Each shoulder strap of a worn lifting frame has a plastic ladder lock at both ends, to adjust the harness. Something has to tie lock to strap, and that is your part.

Measure from the lock's end bar. The bar is 4 mm thick, and the opening between its side rails is 27 mm wide. The shoulder strap is 68 mm wide, padded, and reaches at least as far as the bar; a nearly flat area reaching 50 mm in from there is free for sewing. The lock must be able to swing on its bar, and there should be no hard lump over the shoulder.

If the legs are bent and everything hangs on the shoulders, one tab may see 130 N. Sweat and washing are normal. 240 a year.

The lock needs to swing and the load is only 130 N, so a folded strip of webbing does the job. It is 25 mm wide, which leaves 1 mm on each side between the rails, and 1.5 mm thick. A single ply carries 130 N / 37.5 mm² = 3.5 MPa.

The strip is cut 86 mm long. One end goes round the bar in a loop of 2 mm inner radius, steps down on to the other ply and is lapped there for 20 mm. The lap is bar-tacked to that ply along its length; the tacks aren't drawn, but the box of stitches doesn't reach the lap, so they alone hold the loop shut, against half the pull, 65 N. Because the lap lies flat, the loop makes no hard lump.

The other end runs 48 mm on to the shoulder strap, within the free area. Its last part is sewn down with a box of stitches, 15 × 19 mm, which ends 2 mm short of the webbing's end and 3 mm inside its edges. The box shares the pull between four rows and keeps the tab from twisting.

The part in FreeCAD (millimetres):

```python
"""Lock tab. The origin is at the lapped end of the strip. The axis of the lock's bar lies at x = 28.8, z = 0;
the tab runs from there toward -x, and the face that lies on the shoulder strap is up."""

import math
import FreeCAD as App
import Part
from FreeCAD import Vector

STITCH_W = 0.8
STITCH_DEPTH = 0.3
WEB_T = 1.5
WEB_W = 25
LOOP_R = 2
SEWN_LAP = 20
PLY_GAP = 0.5
JOGGLE = 45
JOGGLE_R = 2
LOCK_TAB_L = 48
BOX_SEAM = (15, 19)
BAR = 3


def sin(degrees):
    return math.sin(math.radians(degrees))


def cos(degrees):
    return math.cos(math.radians(degrees))


def stitched(piece, seams, height):
    """A bent piece with a line of stitches sunk into its face at that height along each seam."""
    rows = []
    for a, b in seams:
        along = (b - a).normalize() * (STITCH_W / 2)
        across = Vector(-along.y, along.x, 0)
        outline = Part.Wire([
            Part.LineSegment(a - across, b - across).toShape(),
            Part.Arc(b - across, b + along, b + across).toShape(),
            Part.LineSegment(b + across, a + across).toShape(),
            Part.Arc(a + across, a - along, a - across).toShape(),
        ])
        row = Part.Face(outline).extrude(Vector(0, 0, 2 * STITCH_DEPTH))
        rows.append(row.translated(Vector(0, 0, height - STITCH_DEPTH)))
    return piece.cut(rows)


def box_seams(middle, length, height):
    """Four rows of stitches, which stop just short of the corners."""
    corners = [middle + Vector(x * length / 2, y * height / 2, 0) for x, y in ((-1, -1), (1, -1), (1, 1), (-1, 1), (-1, -1))]
    seams = []
    for a, b in zip(corners, corners[1:]):
        way = (b - a).normalize()
        seams.append((a + way, b - way))
    return seams


def joggle(radius):
    """The slant that brings the ply behind a fold down on to the strap, and the length of strap that this takes."""
    arcs = 2 * JOGGLE_R + WEB_T
    slant = (2 * radius - PLY_GAP - arcs * (1 - cos(JOGGLE))) / sin(JOGGLE)
    return slant, arcs * sin(JOGGLE) + slant * cos(JOGGLE)


def arc_points(x, z, radius, start, end):
    """Start, middle and end of an arc in the side view."""
    return [Vector(x + radius * cos(a), -WEB_W / 2, z + radius * sin(a)) for a in (start, (start + end) / 2, end)]


slant, step = joggle(LOOP_R)
joggle_end = SEWN_LAP + step
bar_x = joggle_end + BAR
bar_z = WEB_T + PLY_GAP - LOOP_R
joggle_z = PLY_GAP - 2 * LOOP_R + WEB_T + JOGGLE_R


def strip_side(height):
    """One side of the bent strip's thickness, so high above its underside: its edges, its start and its end."""
    start = Vector(0, -WEB_W / 2, height)
    end = Vector(bar_x - LOCK_TAB_L, -WEB_W / 2, bar_z + LOOP_R + WEB_T - height)
    bends = [
        arc_points(SEWN_LAP, -JOGGLE_R, JOGGLE_R + height, 90, 90 - JOGGLE),
        arc_points(joggle_end, joggle_z, JOGGLE_R + WEB_T - height, 270 - JOGGLE, 270),
        arc_points(bar_x, bar_z, LOOP_R + WEB_T - height, -90, 90),
    ]
    edges, last = [], start
    for bend in bends:
        edges.append(Part.LineSegment(last, bend[0]).toShape())
        edges.append(Part.Arc(*bend).toShape())
        last = bend[2]
    edges.append(Part.LineSegment(last, end).toShape())
    return edges, start, end


under, under_start, under_end = strip_side(0)
upper, upper_start, upper_end = strip_side(WEB_T)
profile = Part.Wire([
    *under,
    Part.LineSegment(under_end, upper_end).toShape(),
    *reversed(upper),
    Part.LineSegment(upper_start, under_start).toShape(),
])
lock_tab = Part.Face(profile).extrude(Vector(0, WEB_W, 0))

seam_middle = Vector(bar_x - (LOCK_TAB_L - BOX_SEAM[0] / 2 - 2), 0, 0)
result = stitched(lock_tab, box_seams(seam_middle, *BOX_SEAM), bar_z + LOOP_R)
Part.show(result)
```
